Design the top plate of a travelling foot under the main leg of a measuring machine. Datum: the leg's centre line and your plate's underside; x points outward, y to the rear.

- Above: the leg's flange, 434 × 680, with holes for M12 at x ±55 and ±165, y ±318, and 10 mm dowels at x 0, y ±318. The leg is a box, 410 × 580 outside.
- Below: four upright plates, 10 thick and 200 long in y, centred at x −214 and 276, y ±230.
- Cables rise at x 255 to 295, within y ±120.
- In front, a sheet cover with inner faces at x ±219 needs M5 threads in both sides at y −540 and −400, 12 above the datum.

Load: 9 kN down, and 1.4 kN m fore and aft when the machine hits its end stop. The leg must stand square. 20 a year.

The leg's squareness depends on this face, and welding warps it. So the plate is laser-cut from 25 mm S235, welded to its four uprights, and only then faced to 20 mm and drilled in a jig.

It measures 500 × 680 mm, so its long edges end flush with the outer faces of the uprights. The bolt rows are 636 mm apart: 1.4 kN m pulls with 2.2 kN on four M12 screws, 0.55 kN each. They thread straight into the 20 mm plate, which needs no nuts underneath.

A window of 300 × 460 takes out 21 kg. It stays inside the leg's walls, so these stand over solid metal. A notch 26 mm deep and 240 long in the outer edge lets the cables up.

Two arms, 30 mm wide, run forward to y −565 with their outer sides at x ±219. They carry the front cover on M5 threads 12 mm deep, without brackets.

CAD program (CadQuery, mm):

```python
"""Wide deck. The leg stands on it, and its two arms carry the toe."""

import math
import cadquery as cq

SIDES = (-1, 1)
PITCH = {2: 0.4, 3: 0.5, 4: 0.7, 5: 0.8, 6: 1, 8: 1.25, 10: 1.5, 12: 1.75, 20: 2.5}  # ISO 261, coarse
PLATE_T = 20
WIDE_FLANGE = (217, 340)
WIDE_BOLTS = [(x, s * 318) for x in (-165, -55, 55, 165) for s in SIDES]
WIDE_DOWELS = [(0, s * 318) for s in SIDES]
WIDE_DECK_X = (-219, 281)
TOE_FRONT = -590
TOE_SCREWS_Y = (-540, -400)


def middle(span):
    return (span[0] + span[1]) / 2


def width(span):
    return span[1] - span[0]


def both(half):
    return (-half, half)


def slab(x, y, z, r=0):
    """A block between limits, its upright edges rounded by r."""
    block = cq.Workplane("XY").box(abs(width(x)), abs(width(y)), abs(width(z)))
    if r:
        block = block.edges("|Z").fillet(r)
    return block.translate((middle(x), middle(y), middle(z)))


def tapped(spot, way, m, depth):
    """A blind thread, its core hole three pitches deeper."""
    core = round(m - PITCH[m], 1) / 2
    end = depth + 3 * PITCH[m]
    tip = end + core / math.tan(math.radians(59))
    return (
        cq.Workplane(cq.Plane(origin=spot, xDir=way, normal=(0, 0, 1)))
        .polyline([(0, 0), (tip, 0), (end, core), (depth, core), (depth, m / 2), (0, m / 2)])
        .close()
        .revolve(360, (0, 0, 0), (1, 0, 0))
    )


CABLE_SLOT = ((255, 295), (-120, 120))

deck = slab(WIDE_DECK_X, both(WIDE_FLANGE[1]), (0, PLATE_T), 3)
for s in SIDES:
    arm = -WIDE_DECK_X[0]
    deck = deck.union(slab((s * (arm - 30), s * arm), (TOE_FRONT + 25, 0), (0, PLATE_T)))
    for y in TOE_SCREWS_Y:
        deck = deck.cut(tapped((s * arm, y, PLATE_T / 2 + 2), (-s, 0, 0), 5, 12))

deck = (
    deck.cut(slab(both(150), both(230), (0, PLATE_T), 40))
    .cut(slab((CABLE_SLOT[0][0], WIDE_DECK_X[1] + 20), CABLE_SLOT[1], (0, PLATE_T), 10))
    .cut(cq.Workplane("XY").pushPoints(WIDE_BOLTS).circle(12 / 2).extrude(PLATE_T))
    .cut(cq.Workplane("XY").pushPoints(WIDE_DOWELS).circle(10 / 2).extrude(PLATE_T))
)

result = deck
```
